Insulate the edge of a 1,800 V silicon wafer that runs at up to 125 °C. From its underside, z = 0, the wafer narrows from 48.5 mm to 43.5 mm diameter at its top, z = 0.5 mm. It is bonded to a disc 49.7 mm across that reaches down to z = −2.4 mm, where the disc's underside is a bare pressure contact. On the wafer lies a loose silver cup, 42 mm across, which has to be centred; a 42 mm copper pole comes down onto the stack, to z = 1.6 mm. An elastic ring with a 50.9 mm bore must grip the coated element, its shelf resting at z = 1.8 mm. There are 20,000 elements a year.

Silicone insulates at 125 °C and bonds to the bevelled edge without gaps. I mould and cure it directly on the wafer and its disc.

The coating fills the bevels and overlaps the wafer's flat top by 0.55 mm. It stands 1.3 mm above the wafer, up to the elastic ring's shelf. Its 42.4 mm bore leaves 0.2 mm round the silver cup and the pole, so it centres the cup and stays out from under the pressure.

On the outside it runs down the disc's flank, 0.7 mm thick, which lengthens the path from bare anode metal. It stops 0.2 mm above the disc's underside, so no rubber gets into that contact. Its 51.1 mm diameter stretches the elastic ring by 0.2 mm. The two top edges have 0.5 mm radii, which lead the cup and the ring into place.

The model, in CadQuery:

```python
"""Edge coating. Covers both bevels and the disc's flank; its bore centres the silver cup."""

from math import radians, tan
import cadquery as cq

BOSS_D = 42
DISC_D, DISC_T = 49.7, 2.4
WAFER_D, WAFER_T = 48.5, 0.5
BEVEL_W, FORWARD_BEVEL, REVERSE_BEVEL = 2, 6, 30
COAT_D, COAT_H, COAT_WRAP, COAT_R = 51.1, 1.8, 2.2, 0.5
STACK_BORE = BOSS_D + 0.4  # of the coating round the silver cup


def make_anode_disc():
    return cq.Workplane("XY").circle(DISC_D / 2).extrude(DISC_T)


def wafer_edge():
    """(radius, height) from the anode face up: steep through the reverse junction, shallow through the forward one."""
    knee_z = WAFER_T - BEVEL_W * tan(radians(FORWARD_BEVEL))
    knee_r = WAFER_D / 2 - knee_z / tan(radians(REVERSE_BEVEL))
    return [(WAFER_D / 2, 0), (knee_r, knee_z), (knee_r - BEVEL_W, WAFER_T)]


def make_wafer():
    return (
        cq.Workplane("XZ")
        .polyline([(0, 0), *wafer_edge(), (0, WAFER_T)])
        .close()
        .revolve(360, (0, 0), (0, 1))
    )


result = (
    cq.Workplane("XY", origin=(0, 0, -COAT_WRAP))
    .circle(COAT_D / 2)
    .circle(STACK_BORE / 2)
    .extrude(COAT_WRAP + COAT_H)
    .edges(">Z")
    .fillet(COAT_R)
    .cut(make_wafer())
    .cut(make_anode_disc().translate((0, 0, -DISC_T)))
)
```
